Along the back of a robot link a 6 mm vacuum hose lies in an open channel, 15 mm wide, and needs a lid that a user can take off to lay or change it. The lid drops into a recess 33 mm wide and 101 mm long, whose flat floor lies 107 mm from the link's axis; M3 threaded inserts sit in that floor at 12.5 mm each side of the middle, in two rows 90 mm apart. Its outside must carry on the surrounding curved skin, which is 113 mm from the axis at the lower end and 117 mm in the middle. It meets only hands and cleaning cloths; 200 are wanted each year.

Flat below and curved above, the strip is 6 mm thick at its lower end and about 10 mm in the middle. A moulding that thick would sink, and hollowing it would need a mould for only 200 a year. Sintered PA12 can stay solid, so I print it, smooth it and paint it.

It is 32.4 mm wide and 100 mm long, which leaves 0.3 mm at each side and 0.5 mm at each end for paint and for getting it out. The flat underside bridges the 15 mm channel and rests on almost 9 mm of floor at each side.

Four 3.4 mm holes have 6 mm recesses that leave 2 mm under the screw heads, so short screws do and the heads sink below the skin. The recesses come within 0.7 mm of the strip's sides. That is its weakest place, though the recess wall in the cover backs it.

The model, in build123d:

```python
"""Shoulder strip. z runs up the link's axis and starts 75 mm under the strip's lower end; the flat underside lies at y = -107, and the curved outside faces -y."""

import math
from collections import namedtuple
from functools import cache
from build123d import *

SHOULDER_Z = 300
RING_1 = 150
CLEAR = {2: 2.4, 2.5: 2.9, 3: 3.4, 4: 4.5, 8: 9}
BAND_W = 9
LARGE_RING = 124
SEAM = BAND_W / 2
OUTPUT_FACE = 6
OUTPUT_T = 11
CONES = 8
POST_H = 6
BOARD_T = 1.6
HOUSING_WALL = 4
BOARD_ROOM = 1
GEAR_PILOT = 1.5
HUB_FLAT = 0.4
LAND_L = 3.9
SPRING_H = 1.6
NUT_THREAD_L = 4
NUT_PILOT = 2
TUBE_WALL = 1.5
TUBE_BEARING_W = 4
HUB_BOSS = 4.5
TRACK_T, TRACK_GAP = 1.6, 1.4  # a magnet ring lies so far from the board, 0.4 over its sensor
Circlip = namedtuple("Circlip", "t groove slot lug back hole wide gap room")  # to DIN 471


class Drive:
    """One size of joint module. z runs toward the output, from the face that seats in the casting."""

    def __init__(self, **sizes):
        self.__dict__.update(sizes)
        self.journal, self.bearing_d, self.bearing_w = self.bearing
        self.housing_d, self.shelf = self.stator_d + 2 * HOUSING_WALL, 2 * self.m  # the pilot, and the casting's shelf round it
        self.board_d, self.sleeve_bore = self.housing_d - 2 * BOARD_ROOM, self.stator_d + 1.4
        self.spigot_top = self.flange_t + GEAR_PILOT
        self.race_top = self.flange_t + self.brim + self.race
        self.spline_top = self.race_top + 1 + self.spline_h
        self.face = self.spline_top + OUTPUT_T
        self.seat = OUTPUT_FACE - self.face  # from the middle of the ring
        self.front = self.spigot_top - 1 - self.bearing_w  # inner face of the housing's front wall
        self.stack_top = self.front - 1 - self.coil
        self.rear = self.stack_top - self.stack - self.coil - 1
        self.rear_bearing = self.rear + SPRING_H - self.bearing_w  # its face toward the wave spring
        self.back = self.rear - self.rear_t
        self.brake_end = self.back - self.brake_h
        self.board_z = self.brake_end - POST_H
        self.motor_track, self.output_track = self.board_z + TRACK_GAP, self.board_z - BOARD_T - TRACK_GAP  # faces of the two magnet rings
        self.tube_bearing_z = self.motor_track + TRACK_T
        self.nut_floor = self.tube_bearing_z + TUBE_BEARING_W
        self.nut_face = self.nut_floor + NUT_THREAD_L + NUT_PILOT
        self.tube_end = self.output_track - TRACK_T - 1.4 - HUB_BOSS
        self.tube_bore = self.tube_d - 2 * TUBE_WALL
        self.nose_d, self.flat = self.journal - 1, self.journal / 2 - HUB_FLAT
        self.cam_floor, self.land = self.spline_top - 2.2 - self.circlip.slot, self.spline_top + 0.3  # the circlip lies on the first, the seal's land begins at the second
        self.nose, self.tail = self.land + LAND_L, self.nut_floor + 0.5  # ends of the input shaft
        self.brim_ring = self.race_d + 2  # bore of the O-ring under the flexspline
        self.bolt_angles = [(k + 0.5) * 360 / self.bolts for k in range(self.bolts)]
        self.tie_angles = self.bolt_angles[1::4 if self.bolts % 3 else 3]  # these screws keep the module together, the others mount it
        self.mount_angles = [a for a in self.bolt_angles if a not in self.tie_angles]
        self.spline_angles = [k * 360 / self.ties for k in range(self.ties)]
        self.cone_angles = [k * 360 / CONES + 180 / self.ties for k in range(CONES)]
        self.link_angles = [(k + 0.5) * 360 / self.links for k in range(self.links)]


D25 = Drive(size=25, gear=87, rated=84, peak=157, od=110, pcd=102, bolts=12, m=4, flange_t=6, brim=3.5, race=21, race_d=88, teeth_d=63.5, spline_d=85, spline_h=10, spline_pcd=77, holes=16, ties=16, links=12,
            out_d=94, link_pcd=56, link_m=4, stator_d=75, stack=15, coil=5, gap_d=54, rotor_bore=40, bearing=(25, 37, 7), code=6805, spring_t=0.8, preload=180, circlip=Circlip(1.2, 23.9, 1.3, 4.4, 3, 2, 4, 4.2, 34.2),
            thread=22, bore=19, tube_d=17, tube_bearing=6703, seal_d=32, o_ring=66, rear_t=8, brake_d=62, brake_h=14, post_r=27, track=(19.5, 34.5), screws=(30, 40, 25, 18),
            torque=1.2, amps=(8, 15), lead_d=1.8, grams=(170, 560, 330, 170, 130, 160, 105, 95, 170, 35))
Bracket = namedtuple("Bracket", "name foot head ring length ring_y rows nose scoop cover strip pockets cover_screws strip_screws rib")
SHOULDER = Bracket("Shoulder", D25, D25, LARGE_RING, SHOULDER_Z - RING_1, 66,
                   ((12, 64, 65, 62.5), (24, 72, 71, 66), (38, 89, 78, 77), (55, 105, 82, 98), (75, 113, 82, 116), (105, 117, 82, 122), (145, 117, 82, 122), (184, 113, 82, 122), (216, 100, 82, 122)),
                   (4, 0.48), (53, 14, 34), (49, 24), (75, 175, 33, 107, 99), (57, 195, 44), ((33, 180), (41, 69)), ((12.5, 170), (12.5, 80)), (10, 18, 155))
STRIP_GAP = 0.3


def rod(d, start, end):
    start, end = Vector(start), Vector(end)
    return Solid.make_cylinder(d / 2, (end - start).length, Plane(start, z_dir=end - start))


def smooth(rows, count=24):
    """Rows at close steps on the natural spline through the given ones."""
    last, bends = len(rows) - 1, [[0.0] * len(rows[0]) for _ in rows]
    for _ in range(30):
        for k in range(1, last):
            bends[k] = [(6 * (a - 2 * b + c) - p - q) / 4 for a, b, c, p, q in zip(*rows[k - 1:k + 2], bends[k - 1], bends[k + 1])]
    spots = [(k := min(int(s := i * last / (count - 1)), last - 1), s - k) for i in range(count)]
    return [[a * (1 - t) + b * t + (p * ((1 - t) ** 3 - 1 + t) + q * (t ** 3 - t)) / 6 for a, b, p, q in zip(rows[k], rows[k + 1], bends[k], bends[k + 1])] for k, t in spots]


def half_oval(start, end, half_width, steps=12):
    """Half an ellipse from start to end, which bulges so far in x."""
    middle, side, step = (start + end) / 2, Vector(half_width, 0, 0), math.pi / steps
    points = [middle + (start - middle) * math.cos(k * step) + side * math.sin(k * step) for k in range(steps + 1)]
    return Edge.make_spline(points, [side * step, side * -step], parameters=list(range(steps + 1)), scale=False)


def lofted(ovals):
    """A smooth solid through ovals (start, end, half width), the same on both sides of x = 0."""
    sides = [[half_oval(start, end, side * wide) for start, end, wide in ovals] for side in (1, -1)]
    skins = [Shell.make_loft([Wire([edge]) for edge in edges]).face() for edges in sides]
    ends = [Face(Wire([sides[0][k], sides[1][k]])) for k in (0, -1)]
    return Solid(Shell(skins + ends)).fix()


def across(y):
    """A sketch plane with x and z as its axes, which looks toward -y."""
    return Plane.XZ.offset(-y)


def mirrored(points):
    return [(side * x, *rest) for x, *rest in points for side in (1, -1)]


@cache
def flare(b, wall=0):
    """The ovals that rise from the round foot and form the bracket's back."""
    rows = smooth([(SEAM, *[b.ring / 2] * 3), *b.rows], 28)
    out = []
    for k, (z, *sizes) in enumerate(rows):
        low, high = rows[max(k - 1, 0)], rows[min(k + 1, len(rows) - 1)]
        back, front, wide = (s - wall * math.hypot(1, (q - p) / (high[0] - low[0])) for s, p, q in zip(sizes, low[1:], high[1:]))
        out.append((Vector(0, front, z), Vector(0, -back, z), wide))
    return lofted(out)


def prism(face, y, depth=60):
    return Solid.extrude(across(y) * face, (0, -depth, 0))


def strip_outline(b, inset=0):
    start, end, wide = b.strip[:3]
    return Pos(0, (start + end) / 2) * Face.make_rect(wide - 2 * inset, end - start + (0 if inset else 1))


@cache
def make_strip(b):
    seat = -b.strip[3]
    with BuildPart() as strip:
        add(flare(b) & prism(strip_outline(b, STRIP_GAP), seat))
        for x, z in mirrored(b.strip_screws):
            add([rod(CLEAR[3], (x, seat + 1, z), (x, -140, z)), rod(6, (x, seat - 2, z), (x, -140, z))], mode=Mode.SUBTRACT)
    return strip.part


result = make_strip(SHOULDER)
```
